Design the middle body of a servo motor. It grips the stator, takes its heat away and joins the parts in front and behind. Datum: front joint face; the rear joint face lies at 80 mm.

- Stator stack: 80.16 mm across (+0.085/-0.010), 79.8 mm long, front end at 1.5 mm. It must stay tight with everything at 150 °C and carry 20 N m. Assembly may heat this part to 200 °C.
- The stack's front insulator is 76 mm across, with a lug 3.8 mm wide reaching 39.2 mm from the axis, at 270°. The lug sets the stack's angle.
- Front neighbour: 82 mm bore, 6 mm deep. Rear neighbour: 84 mm bore. Both joints are sealed with O-rings of 1 mm cord.
- Four M5 tie screws pass at x ±24, y ±38.8.
- Mounting screws on a 100 mm circle at 45° need 6 mm of free radius.
- Room: 90 mm square.
- Yearly need: 12,000.

The section is the same from end to end, so it is extruded in 6063-T6. The die makes the 5.5 mm tie holes, the corner reliefs and the notch for the lug, which saves four deep drillings. Between the joint faces the outer wall round the stack is at least 3.2 mm, at the corner reliefs; 2.9 mm stays between the bore and a tie hole, and 1.75 mm between that hole and its relief.

The bore is 80 mm, +0.020/-0.005. The smallest fit is 0.13 mm. Aluminium outgrows steel by 0.114 mm at 150 °C, so 0.016 mm is left: about 1 MPa, or some 120 N m at a friction of 0.15. At 200 °C the bore opens by 0.33 mm, more than the largest fit of 0.25.

A 77 mm shoulder stops the stack and clears the insulator by 0.5 mm per side. The notch remains only in this shoulder.

The pilots are 5.5 mm long with 0.04 mm of play. The shrink fit widens the body by roughly 0.1 to 0.2 mm, more than this play, so the pilots, their grooves and the joint faces are turned to size only once the stack is in, centred on the stack's own bore. Their grooves squeeze the O-rings by a quarter.

The model, in FreeCAD:

```python
"""Housing."""

import FreeCAD as App
import Part
from FreeCAD import Vector

HOUSING_AT = 50
RING_AT = 130
HOUSING_L = RING_AT - HOUSING_AT
LEAD = 0.4  # lead-in chamfers
FLANGE = 89
BODY_W, BODY_H, BAR_W = 87, 88, 57
TOP_R, RELIEF_R, SIDE_R = 4.5, 7, 7.5
FLUTE_R, FLUTE_DEPTH, TOP_FLUTES = 1.5, 0.5, (19.7, 22.7)
SIDE_FLUTES = (16.5, 19.5)
FRONT_REGISTER_D = 82
REGISTER_D = 84
REGISTER_PLAY = 0.04
PILOT_L = 5.5
GLAND_AT = 2.4
GLAND_W = 1.4
GLAND_DEPTH = 0.75
RAMP_L = 1
RAMP_H = 0.35
TIE_X = 24
TIE_Y = 38.8
TIE_HOLE = 5.5
STATOR_D = 80
SHOULDER_D = 77
SHOULDER_AT = 1.5
NOTCH_W = 4
NOTCH_TO = 39.4
NOTCH_ANGLE = 270
TIES = [(i * TIE_X, j * TIE_Y) for i in (1, -1) for j in (1, -1)]
AXIS = Vector(0, 0, 1)


def revolved(points):
    """A round piece, from the corners (r, z) of its half section."""
    corners = [Vector(r, 0, z) for r, z in points]
    return Part.Face(Part.makePolygon(corners + corners[:1])).revolve(Vector(0, 0, 0), AXIS, 360)


def pilot_cut(register, face, way):
    """What is turned away to leave a pilot with its O-ring groove on the joint face at z = face; way is 1 if it points back."""
    r, floor, far = (register - REGISTER_PLAY) / 2, register / 2 - GLAND_DEPTH, FLANGE
    corners = [(far, 0), (r, 0), (r, GLAND_AT), (floor, GLAND_AT), (floor, GLAND_AT + GLAND_W), (r, GLAND_AT + GLAND_W),
               (r, PILOT_L - LEAD), (r - LEAD, PILOT_L), (0, PILOT_L), (0, 2 * PILOT_L), (far, 2 * PILOT_L)]
    return revolved([(u, face + way * v) for u, v in corners])


def body(length):
    """The cross-shaped bar with its rounded corners and flutes, from the front pilot's end."""
    x, y, bar = BODY_W / 2, BODY_H / 2, BAR_W / 2
    wide = Part.makeBox(BODY_W, BAR_W, length, Vector(-x, -bar, -PILOT_L))
    tall = Part.makeBox(BAR_W, BODY_H, length, Vector(-bar, -y, -PILOT_L))
    solid = wide.fuse(tall).removeSplitter()
    for u, v, radius in [(x, bar, SIDE_R), (bar, bar, RELIEF_R), (bar, y, TOP_R)]:
        corners = [e for e in solid.Edges
                   if abs(abs(e.CenterOfMass.x) - u) < 1e-4 and abs(abs(e.CenterOfMass.y) - v) < 1e-4]
        solid = solid.makeFillet(radius, corners)
    sunk = FLUTE_R - FLUTE_DEPTH
    flutes = [(i * u, j * (y + sunk)) for u in TOP_FLUTES for i in (1, -1) for j in (1, -1)]
    flutes += [(i * (x + sunk), j * v) for v in SIDE_FLUTES for i in (1, -1) for j in (1, -1)]
    return solid.cut([Part.makeCylinder(FLUTE_R, length, Vector(u, v, -PILOT_L)) for u, v in flutes])


def extrusion(bore, length):
    """The extrusion; the notch in its bore remains in the shoulder, where it clocks the stator."""
    notch = Part.makeBox(NOTCH_TO, NOTCH_W, length, Vector(0, -NOTCH_W / 2, -PILOT_L))
    notch = notch.makeFillet(LEAD, [e for e in notch.Edges
                                    if e.CenterOfMass.x > NOTCH_TO - LEAD and e.Length > 2 * NOTCH_W])
    notch = notch.rotated(Vector(0, 0, 0), AXIS, NOTCH_ANGLE)
    solid = body(length).cut(Part.makeCylinder(bore / 2, length, Vector(0, 0, -PILOT_L)))
    solid = solid.cut(notch)
    return solid.cut([Part.makeCylinder(TIE_HOLE / 2, length, Vector(u, v, -PILOT_L)) for u, v in TIES])


bore, shoulder, end = STATOR_D / 2, SHOULDER_D / 2, HOUSING_L + PILOT_L
housing = extrusion(SHOULDER_D, HOUSING_L + 2 * PILOT_L)
housing = housing.cut(pilot_cut(FRONT_REGISTER_D, 0, -1))
housing = housing.cut(pilot_cut(REGISTER_D, HOUSING_L, 1))
# the stator's bore, from its lead-in to its shoulder
housing = housing.cut(revolved([(0, SHOULDER_AT - LEAD), (shoulder, SHOULDER_AT - LEAD), (shoulder + LEAD, SHOULDER_AT), (bore, SHOULDER_AT),
                                (bore, end - RAMP_L), (bore + RAMP_H, end), (0, end)]))

result = housing.removeSplitter()
Part.show(result)
```
